A gantry's beam stands on two legs, and this is the foot of the driven one. It joins a carriage to an upright and sets the beam square.

Datum: the carriage's centre and top face; x points inward, y to the rear.

- Carriage: M5 threads 10 deep at x = ±44.5, y = ±46; 4 mm pins at x = ±44.5, y = 0, standing up 5. Between them a fixed cover's screw heads pass 0.9 mm below the datum.
- Upright: 20 thick, front at y = -37, x = -50 to 108. Its underside has M6 threads 12 deep at x = -8, 30, 80 and 4 mm pin holes at x = -38, 62, all at y = -27.
- Gusset behind it: 15 thick, x = -25.5, M6 threads at y = 7 and 39.

Ahead of the upright the beam's underside is 20 mm above the datum. Peak loads are 1,100 N fore and aft and about 150 N·m about the vertical. The yearly number is 200.

Squareness comes from pins, so the plate needs reamed holes on both faces. I mill it from 6061-T6, 158 × 110 mm, which covers the carriage and the upright's whole foot, and anodise it.

It is 18 mm thick, which leaves 2 mm under the beam. That depth also hides every screw head. The M6 screws come from below, sunk 8 mm with 10 mm left to clamp, because fixed screw heads pass only 0.9 mm underneath. The M5 screws come from above, sunk 10 mm with 8 mm left.

The carriage's pins enter free-running 4.03 mm holes that go right through. The upright's two pins are pressed 5 mm deep into the top, 100 mm apart. If the screws' grip gave nothing, that pair would see 1.5 kN each from the 150 N·m and 0.55 kN each from the 1,100 N, so up to 2.05 kN on one pin.

The front M5 screws end up under the beam, so this plate must be tightened before the beam goes on.

The model, in FreeCAD:

```python
"""Left bridge plate."""

import FreeCAD as App
import Part
from FreeCAD import Vector

UP = Vector(0, 0, 1)
DOWN = Vector(0, 0, -1)
CLEARANCE = {2.5: 2.9, 3: 3.4, 4: 4.5, 5: 5.5, 6: 6.6}
COUNTERBORE = {2.5: 5, 3: 6, 4: 8, 5: 9, 6: 11}
DOWEL_LENGTH = 10
DOWEL_TIGHT = 3.98
DOWEL_FREE = 4.03
LEAD_IN = 0.5


class Wide:
    """The 102 mm module: both base modules and the beam."""
    carriage, carriage_half = 110, 50
    ear_holes = (44.5, 46)


BRIDGE_Y = 433
BEAM_Y = 396
PLATE, PLATE_REACH, UPRIGHT = 18, 108, 20
UPRIGHT_SCREWS, UPRIGHT_DOWELS, BRACKET_GRIP = (-8, 30, 80), (-38, 62), 10
GUSSET_X = -25.5
GUSSET_FOOT = (24, 56)


def cleared(at, way, d, depth, grip):
    """Clearance holes, counterbored to leave the grip under the head."""
    tools = []
    for p in at:
        tools.append(Part.makeCylinder(CLEARANCE[d] / 2, depth, Vector(*p), way))
        tools.append(Part.makeCylinder(COUNTERBORE[d] / 2, depth - grip, Vector(*p), way))
    return tools


def dowelled(at, way, d, through=None):
    """Reamed, with a lead-in where the pin enters. A pressed pin stops on the end of its hole."""
    depth = through or DOWEL_LENGTH / 2 + 0.5 * (d != DOWEL_TIGHT)
    countersink = round(d) + 2 * LEAD_IN
    tools = []
    for p in at:
        tools.append(Part.makeCylinder(d / 2, depth, Vector(*p), way))
        if not through:
            tools.append(Part.makeCylinder((round(d) - 0.2) / 2, depth + 1, Vector(*p), way))
        tools.append(Part.makeCone(countersink / 2, d / 2, (countersink - d) / 2, Vector(*p), way))
    return tools


def both(points):
    """The points and their mirror images across x = 0."""
    return [(side * x, y, z) for side in (-1, 1) for x, y, z in points]


def plate_holes():
    ear_x, ear_y = Wide.ear_holes
    front = BEAM_Y - BRIDGE_Y
    below = [(x, front + UPRIGHT / 2, 0) for x in UPRIGHT_SCREWS] + [(GUSSET_X, front + UPRIGHT + y, 0) for y in GUSSET_FOOT]
    ears = both([(ear_x, y, PLATE) for y in (-ear_y, ear_y)])
    upright_dowels = [(x, front + UPRIGHT / 2, PLATE) for x in UPRIGHT_DOWELS]
    # The driven side squares the bridge.
    return (dowelled(upright_dowels, DOWN, DOWEL_TIGHT)
            + cleared(below, UP, 6, PLATE, BRACKET_GRIP)
            + cleared(ears, DOWN, 5, PLATE, 8)
            + dowelled(both([(ear_x, 0, 0)]), UP, DOWEL_FREE, PLATE))


# Bridge plate and upright reach from the carriage's outer edge inward.
part = Part.makeBox(PLATE_REACH + Wide.carriage_half, Wide.carriage, PLATE,
                    Vector(-Wide.carriage_half, -Wide.carriage / 2, 0))
part = part.cut(plate_holes())

result = part.removeSplitter()
Part.show(result)
```
